In a 44.4 V cargo drone, this conductor gathers the plus leads of four battery packs and passes their current to an arming socket.

Datum: midway between two insulating posts, in the plane of their lower faces.

- Posts, M4 thread, at (±27, 0).
- The socket's two M6 threaded terminals lie in the same plane at (0, -39) and (-14, -39).
- Pack lugs for M6 screws at x = ±67.5 and ±94.5, y = 0; a smaller M6 lug at x = 40.5 feeds the minor consumers. The lugs are fitted from below, with no access for nuts above.
- 326 A late in the flight, 1,008 A for seconds, shared evenly by the packs.
- A cover limits the room to x = ±103.5 and y = -60.
- Vibration and damp air.
- 30 a year.

The current enters at both ends and leaves near the middle, so each half carries 163 A. I use a flat copper bar, 205 x 16 x 6 mm, with a tongue 26 mm wide that reaches the socket. It is laser cut in one piece, so there is no joint between bar and tongue.

The narrowest section on the way is at an M6 hole: (16 - 6) x 6 = 60 mm². That gives 2.7 A/mm² late in the flight and 8.4 for seconds at the peak. The tongue carries all 326 A through 156 mm², or 2.1 A/mm².

The 6 mm thickness also gives the lug screws a thread one diameter deep, so no nuts are needed above. Posts and socket have their own threads, so the holes there are plain, 4.5 and 6.6 mm. Tin plating keeps the contact faces from tarnishing in damp air.

CAD program (build123d, mm):

```python
"""Pack bar. Its underside lies on z = 0; the datum's plane, where posts and socket meet its top, is at z = 6."""

from functools import cache
from build123d import *

PANEL_AT = (-15, -143)
ARMING_AT = (8, 0)
ARMING_TERMINAL = 7
BAR_L, BAR_W, BAR_T, BAR_YS, BAR_PITCH = 205, 16, 6, {"pack": -104, "plus": 140, "minus": 170}, 13.5
BAR_POSTS = {"pack": 2, "plus": 6, "minus": 6}
TONGUE_W = 26  # the pack bar's tongue, which is screwed to the arming socket
CLEAR = {3: 3.4, 4: 4.5, 5: 5.5, 6: 6.6, 8: 8.5, 10: 10.5, 12: 12.5}
DOWN = (Align.CENTER, Align.CENTER, Align.MAX)
MIDDLE = ((0, 0),)


def pair(x, y=0):
    return [(x, y), (-x, y)]


def level(z):
    return Plane.XY.offset(z)


def holes(d, depth, on, spots=MIDDLE):
    """Holes that go into the face on."""
    with Locations(on), Locations(*spots):
        Cylinder(d / 2, depth, align=DOWN, mode=Mode.SUBTRACT)


POD_LUGS = ((1, 2), (-1, -2), (-3, -4), (3, 4))  # the two pods of each fork, in pitches from the bars' middle
PODS, PACK_LUGS = [k for fork in POD_LUGS for k in fork], (5, 7, -5, -7)
TERMINALS = {"pack": {**dict.fromkeys(PACK_LUGS, 16), 3: 6}, "plus": {-5: 35, -7: 35}, "fuse": dict.fromkeys(PODS, 10), "minus": {**dict.fromkeys(PODS, 10), **dict.fromkeys(PACK_LUGS, 16), 0: 6}}  # pitches: mm2
BAR_THREADS = {bar: [(k * BAR_PITCH, 0) for k in TERMINALS[bar]] for bar in ("pack", "minus")}  # plus and minus bar are the same piece
TONGUE_AT = (PANEL_AT[0] + ARMING_AT[0], PANEL_AT[1] + ARMING_AT[1] - BAR_YS["pack"])
TONGUE_HOLES = [(TONGUE_AT[0] + x, TONGUE_AT[1]) for x in (ARMING_TERMINAL, -ARMING_TERMINAL)]


def copper_bar(name):
    with BuildPart() as part:
        with BuildSketch():
            RectangleRounded(BAR_L, BAR_W, 3)
        extrude(amount=BAR_T)
        holes(CLEAR[4], BAR_T, level(BAR_T), pair(BAR_POSTS[name] * BAR_PITCH))
        holes(6, BAR_T, level(BAR_T), BAR_THREADS[name])
    return part.part


@cache
def make_pack_bar():
    x, y = TONGUE_AT
    with BuildPart() as part:
        add(copper_bar("pack"))
        with BuildSketch():
            with Locations((x, (y - BAR_W / 2) / 2)):
                RectangleRounded(TONGUE_W, BAR_W / 2 - y, 3)
        extrude(amount=BAR_T)
        holes(CLEAR[6], BAR_T, level(BAR_T), TONGUE_HOLES)
    return part.part


result = make_pack_bar()
```
